A housing is needed under each motor of a spraying drone. It keeps knocks and crop off the mount and its leads, and on the two rear arms it also carries a hanging sprayer of 0.9 kg. Datum: the 50 mm arm tube's axis under the motor; x outward, z up.
- Fixing: M4 threads in the mount's sides, 74 mm either side of the axis, at x = -30 and 26, z = 31. The sides lean in by 2 degrees toward the bottom.
- The mount reaches down to z = -42.
- The motor's bell, 138 mm across, turns above z = 57.
- A controller 82 mm wide lies above z = 31, inward of x = -97.
- Sprayer: four 4.2 mm screws at x and y = ±21.5, a cable in the middle and a 14 mm hose at x = 66, which swings outward when the sprayer folds. Inside, a 3 mm aluminium plate, 98 x 76 mm, lies on the floor under the screws' heads and spreads knocks on the sprayer.
- The same part for all four arms. 2,000 a year; sun, hosing, pesticide.

One part for all four arms means one mould and 2,000 shots a year, so I injection-mould it. PA6 without glass gives under a knock instead of cracking. It must be a UV-stabilised grade, as plain PA6 turns brittle in the sun.

It is a faceted bowl with an even 2.5 mm wall and a neck that runs in along the arm. The creases and sunk side panels stiffen the thin wall. The shape is the same on both sides of the arm, so it fits left and right.

The rim stops at z = 54 under the bell, 3 mm clear, and at z = 29 under the controller, 2 mm clear. The sides follow the mount's 2 degree lean, which is also the draft that frees them from the mould. The tube's notch widens upward for the same reason.

The floor at z = -54 is flat for the sprayer. It has four screw holes, a 32 mm port for the cable and an 18 mm wide slot that lets the hose swing. On the front arms these openings drain the bowl. The side screws' holes are drilled, which saves slides in the mould.

The model, in CadQuery:

```python
"""Motor guard."""

import math
import cadquery as cq

BOTH = (1, -1)
CLEAR = {3: 3.4, 4: 4.5, 5: 5.5, 6: 6.6, 8: 9, 12: 12.5}
ARM_D = 50
WALL = 2.5
TABLE_HALF = 74
GUARD_SCREW_XS, GUARD_SCREW_Z, GUARD_DRAFT, GUARD_BOTTOM = (-30, 26), 31, 2, -54
GUARD_HALF = TABLE_HALF + WALL
GUARD_BOWL = [((0, GUARD_HALF, GUARD_SCREW_Z), 90, -GUARD_DRAFT), ((104, 0, 30), 0, -3), ((-88, 0, 30), 180, -3), ((86, 52, 30), 55, -3), ((-68, 62, 30), 135, -3),
              ((0, GUARD_HALF, 2), 90, -27), ((102, 0, -22), 0, -46), ((-86, 0, -14), 180, -36), ((86, 50, -6), 55, -30), ((-68, 60, 0), 135, -30),
              ((0, 0, GUARD_BOTTOM), 0, -90), ((0, 0, 110), 0, 90)]
GUARD_SCOOP = [((0, 69, 8), -90, 22), ((0, 69, 10), -90, 66), ((22, 69, 6), -32, 40), ((-40, 69, 6), -148, 36), ((0, 150, 0), 90, 0), ((0, 0, -120), 0, -90)]
GUARD_END_PANEL = [((99, 0, 14), 180, 4), ((99, 0, 16), 180, 50), ((99, 20, 16), 125, 3), ((150, 0, 0), 0, 0), ((0, 0, -90), 0, -90)]
GUARD_NECK = [((0, 41, 0), 90, -2), ((-176, 0, 0), 180, -2), ((-40, 0, 0), 0, 0), ((0, 0, -40), 0, -90), ((0, 41, -20), 90, -45), ((-176, 0, -28), 180, -45), ((0, 0, 90), 0, 90)]
GUARD_PARTING = [(-240, 29), (-96, 29), (-62, 54), (170, 54)]
ROD_SCREWS, HOSE_X = [(x, y) for x in (21.5, -21.5) for y in (21.5, -21.5)], 66
ROD_PORT = 32
HOSE_D = 14


def polar(radius, degrees):
    return radius * math.cos(math.radians(degrees)), radius * math.sin(math.radians(degrees))


def slope(degrees):
    return math.tan(math.radians(degrees))


def facet_planes(facets, radius, mirrored):
    """Each facet as a plane that faces outward, moved inward by the radius."""
    planes = []
    for spot, heading, tilt in facets:
        normal = cq.Vector(*polar(math.cos(math.radians(tilt)), heading), math.sin(math.radians(tilt)))
        origin = cq.Vector(*spot) - normal * radius
        planes.append(cq.Plane(origin, normal=normal))
        if mirrored and abs(normal.y) > 1e-6:
            planes.append(cq.Plane((origin.x, -origin.y, origin.z), normal=(normal.x, -normal.y, normal.z)))
    return planes


def faceted(facets, radius, inset, mirrored=True):
    """A body cut facet by facet, its creases rounded; with inset, the same body so much smaller all round."""
    core = cq.Workplane("XY").box(1200, 1200, 1200)
    for plane in facet_planes(facets, radius, mirrored):
        core = core.cut(cq.Workplane(plane).rect(4000, 4000).extrude(2000))
    core = cq.Workplane(obj=core.solids().val())
    return core.shell(radius - inset).union(core)


def guard_form(inset):
    scoop = faceted(GUARD_SCOOP, 6, -inset, False)
    return (
        faceted(GUARD_BOWL, 14, inset)
        .cut(scoop)
        .cut(scoop.mirror("XZ"))
        .cut(faceted(GUARD_END_PANEL, 6, -inset))
        .union(faceted(GUARD_NECK, 8, inset))
    )


def guard_notch():
    r = ARM_D / 2 + 0.8
    return (
        cq.Workplane("YZ", origin=(-250, 0, 0))
        .moveTo(r, 0)
        .lineTo(ARM_D / 2 + 2, 60)
        .lineTo(-ARM_D / 2 - 2, 60)
        .lineTo(-r, 0)
        .threePointArc((0, -r), (r, 0))
        .close()
        .extrude(85)
    )


def guard_moulding():
    above = (
        cq.Workplane("XZ")
        .polyline([*GUARD_PARTING, (GUARD_PARTING[-1][0], 400), (GUARD_PARTING[0][0], 400)])
        .close()
        .extrude(420, both=True)
    )
    floor = GUARD_BOTTOM + WALL + 0.5
    base = cq.Workplane("XY", origin=(0, 0, floor))
    # the hose swings up here as the rod folds
    hose_slot = (
        cq.Workplane("XY", origin=(HOSE_X + 9, 0, floor + 30))
        .slot2D(18 + HOSE_D + 4, HOSE_D + 4)
        .extrude(-34)
    )
    return (
        guard_form(0)
        .cut(guard_form(WALL))
        .cut(above)
        .cut(guard_notch())
        .cut(base.pushPoints(ROD_SCREWS).circle(CLEAR[4] / 2).extrude(-4))
        .cut(base.circle(ROD_PORT / 2).extrude(-4))
        .cut(hose_slot)
    )


def make_motor_guard():
    guard = guard_moulding()
    for x in GUARD_SCREW_XS:
        for s in BOTH:
            seat = cq.Plane((x, s * TABLE_HALF, GUARD_SCREW_Z), normal=(0, s, -slope(GUARD_DRAFT)))
            guard = guard.cut(
                cq.Workplane(seat).workplane(offset=WALL + 1).circle(CLEAR[4] / 2).extrude(-(WALL + 2))
            )
    return guard


result = make_motor_guard()
```
